- A spacer used twice in a waterjet's cutting head: once to stand a slip ring off a motor's rear plate, once to stand a pressure fitting off an arm.
- In both places the two faces are parallel and 22 mm apart, and one M6 screw passes through and clamps the stack.
- The screw's axis is 29 mm from a rotating axis. At the slip ring, an encoder ring of 40 mm diameter turns on that axis beside the spacer.
- The fitting's foot is 16 mm wide.
- Loads: the screw's clamping force, about 6 kN, and a little drag torque from the rotating seals.
- Damp at the fitting, dry at the motor.
- 60 a year.

The encoder ring decides the diameter. Its edge is 20 mm from the rotating axis and the screw is at 29 mm, so anything over 18 mm across would touch. A 14 mm post leaves 2 mm of air and also stays within the fitting's 16 mm foot.

A 6.6 mm hole clears the M6 screw and leaves 120 mm² of metal. Under 6 kN that is 50 MPa, which 6061-T6 carries easily.

The post is 22 mm long with plain ends. It needs no thread, because the screw reaches through into the part behind. The clamping also stops the slip ring and the fitting from turning with their seals.

It is sawn from round bar, faced square at both ends to 22 mm, drilled through and anodised for the damp position. Ends left as sawn would tilt the fitting and bend the screw. Since the gap is the same in both places, one part does both jobs.

CAD program (OpenSCAD, mm):

```openscad
// Short post.

$fn = 96;

CLEARANCE_6 = 6.6;
POST_D = 14;
SHORT_POST_H = 22;
height = SHORT_POST_H;

eps = 0.01;

difference() {
    cylinder(d = POST_D, h = height);
    translate([0, 0, -eps])
        cylinder(d = CLEARANCE_6, h = height + 2 * eps);
}
```
